- Divides an electrical cabinet: a laser source below, control gear above.
- Datum: cabinet's centre and the shop floor.
- Side walls: 2 mm steel, inner faces 802 mm apart. Front and rear door frames: inner faces 411 mm from the centre.
- The control gear's mounting plate is welded to the walls. Its lower edge rests here, 400 mm up, across the centre.
- The source's top is 285 mm up, and it is lifted 30 mm to come out.
- Two water hoses, 25 mm thick, arch up past the rear edge. Their axes are 375 to 382 mm behind the centre.
- The mains cable, 18 mm thick, rises past the rear edge too, its axis 370 mm behind the centre. The source's supply and control lines come down over that edge.
- An armoured fibre, 7 mm thick, must be tied down 320 mm behind the centre and 160 mm toward the far wall.
- Load: a hand or a tool, 100 N.
- 100 a year.

The walls carry the heavy gear, so the shelf only has to divide the space, steady the plate's foot and hold the fibre. A light sheet will do: 2 mm DC01, laser-cut and folded.

All four edges are turned down 30 mm. The two side flanges lie flat on the walls and give the welds a land; the front and rear ones stiffen the free edges. The top is 400 mm up, where the mounting plate stands. The flanges end at 370 mm, 55 mm above the source when it is lifted.

The shelf fills the 802 mm between the walls but is only 706 mm deep. That leaves 58 mm to each door frame, and the water hoses pass the rear edge with 9 mm to spare, the mains cable with 8 mm. One pair of 4 x 10 mm slots takes the tie for the fibre. The flanges stop short of the corners, so that the bends do not meet.

CAD program (OpenSCAD, mm):

```openscad
// Cabinet shelf.

$fn = 96;

SKIN = 2;
CABINET_HALF_L = 413;
CABINET_HALF_W = 405;
SHELF_Z = 400;
SIDES = [1, -1];  // far, near

WALL_Y = CABINET_HALF_W - SKIN;
FIBRE_TIE = [-320, 160];
eps = 0.01;

// An upright section with its two top corners rounded.
module arch(half, bottom, top, r) {
    hull() {
        for (s = SIDES)
            translate([s * (half - r), top - r]) circle(r);
        translate([-half, bottom]) square([2 * half, top - r - bottom]);
    }
}

// A sheet with both edges folded down, centred along its extrusion.
module folded(length, half, edge, face, t = SKIN) {
    linear_extrude(length, center = true)
        difference() {
            arch(half, edge, face, 2 * t);
            arch(half - t, edge - eps, face - t, t);
        }
}

// A level sheet with all four edges folded, from its face to the edge.
module lid(face, edge, half_x, half_y, t = SKIN) {
    rotate([90, 0, 90]) folded(2 * (half_x - 2 * t), half_y, edge, face, t);
    rotate([90, 0, 0]) folded(2 * (half_y - 2 * t), half_x, edge, face, t);
}

// Pairs of slots that take a cable tie round a bundle.
module tie_slots(start, end, centres) {
    for (c = centres, s = SIDES)
        translate([c[0] - 5, c[1] + 7 * s - 2, start - eps])
            cube([10, 4, end - start + 2 * eps]);
}

difference() {
    lid(SHELF_Z, SHELF_Z - 30, CABINET_HALF_L - 60, WALL_Y - SKIN);
    tie_slots(SHELF_Z - SKIN, SHELF_Z, [FIBRE_TIE]);
}
```
